- Closes the round service opening in the head of a painting robot's upper arm. It comes off to reach the joint's screws.
- Seat in the arm, all from the opening's centre: 126.4 mm across and 4 mm deep, round an opening of 104 mm.
- M4 threads in the seat at a radius of 57 mm, at 0, 60, 120, 180, 220 and 320°.
- A rubber gasket, 121.6 mm outside, lies in its own bed in the seat. The cap must come down metal to metal outside it.
- The pressure inside is 15 mbar above the booth.
- Paint mist settles here and is wiped off, so nothing may stand above the surface round the seat.
- 300 needed a year.

Pressure hardly loads this cap: 0.0015 N/mm² on a 104 mm opening is 13 N. Flatness and a flush surface decide its shape.

It is a disc 126 mm across, laser cut from 4 mm aluminium 6061-T6. The thickness fills the seat, so the face ends level with the arm. The 0.4 mm difference in diameter lets it drop in after painting.

Six countersunk M4 screws keep the heads out of the way of a cloth. The sinks are 9 mm across and about 2.2 mm deep, which leaves 1.8 mm of straight hole below. Between each sink and the rim 1.5 mm of metal remains. That is narrow, but the screws only have to press the gasket. The sinks are cut in a jig after the laser.

CAD program (CadQuery, mm):

```python
"""Elbow cap, drawn where it sits in the upper arm. The origin is on the shoulder's axis; the opening's centre is at x = 0, z = 715.
The outer face is at y = -166 and the face on the seat at y = -162. The screws' angles run from +x toward +z."""

import math
import cadquery as cq

ARM_L = 715  # from the shoulder's axis up to the opening's centre
CLEAR = 4.5  # clearance hole of an M4 screw


def polar(r, angle):
    return r * math.cos(math.radians(angle)), r * math.sin(math.radians(angle))


HEAD_FLOOR = -166
HEAD_CAP_D = 126
HEAD_CAP_T = 4
# For countersunk screws, ISO 10642.
HEAD_CAP_SINKS = [polar(HEAD_CAP_D / 2 - 6, a) for a in (0, 60, 120, 180, 220, 320)]

cap = (
    cq.Workplane("XZ", origin=(0, HEAD_FLOOR, ARM_L))
    .circle(HEAD_CAP_D / 2)
    .extrude(-HEAD_CAP_T)
    .pushPoints(HEAD_CAP_SINKS)
    .cskHole(CLEAR, 2.24 * 4, 90)
)

result = cap
```
